- We need one plate a year to carry an actuator inside the flooded sail of a model submarine, in fresh water.
- Datum: midway between two pads in the sail. The pads face down, 58 mm ahead of and behind the datum, each with an M4 thread. The plate goes up against them from below.
- The actuator stands on the plate's top. Its foot is 36 mm long fore and aft, with two M4 threads on the cross line through the datum, 2 and 22 mm to starboard.
- Its crank pushes and pulls a vertical rod that stands 32 to 35 mm ahead of the datum. When a hand pushes on the fins that it turns, the rod carries up to 410 N, at 32 mm.
- Room: 73 mm across within 68 mm of the datum, narrowing to 64 at the ends; 96 mm ahead of the datum and 146 behind it. Two cables rise through it on the centre line, 106 mm behind the datum.

The plate is a beam 116 mm long between two screws, loaded off its middle. The nearer pad takes 410 × 90/116 = 318 N. At the actuator's screws that makes 318 × 58 = 18.4 N m.

With a width of 64 mm, less two 4.5 mm holes, a 3 mm plate sees about 224 MPa there. Aluminium 6061-T6 yields at roughly 270. A 2 mm plate would reach 500, so 3 mm it is.

The outline is a plain 64 × 136 mm rectangle with 10 mm corners, which leaves 10 mm beyond each end screw and fits the 73 mm width. Everything is flat and every hole is a 4.5 mm clearance hole, so the laser cuts the part complete. Anodising protects it in the flooded sail.

The part in CadQuery (millimetres):

```python
"""Servo plate. X points to starboard, Y forward and Z up; the datum between the pads lies on the top face, at z = 3."""

import cadquery as cq

SAIL_PLATE_T = 3
SAIL_PLATE_SPAN = 116
SAIL_CRANK_X = -10
SERVO_HOLES = (12, 32)
CLEARANCE = {3: 3.4, 4: 4.5, 5: 5.5, 6: 6.6, 8: 9.0, 10: 11.0}


def grid(xs, ys):
    return [(x, y) for x in xs for y in ys]


def both(v):
    return (-v, v)


plate = (
    cq.Workplane("XY")
    .rect(64, SAIL_PLATE_SPAN + 20)
    .extrude(SAIL_PLATE_T)
    .edges("|Z")
    .fillet(10)
)

holes = (
    cq.Workplane("XY")
    .pushPoints(grid([0], both(SAIL_PLATE_SPAN / 2)) + grid([SAIL_CRANK_X + z for z in SERVO_HOLES], [0]))
    .circle(CLEARANCE[4] / 2)
    .extrude(SAIL_PLATE_T)
)

result = plate.cut(holes)
```
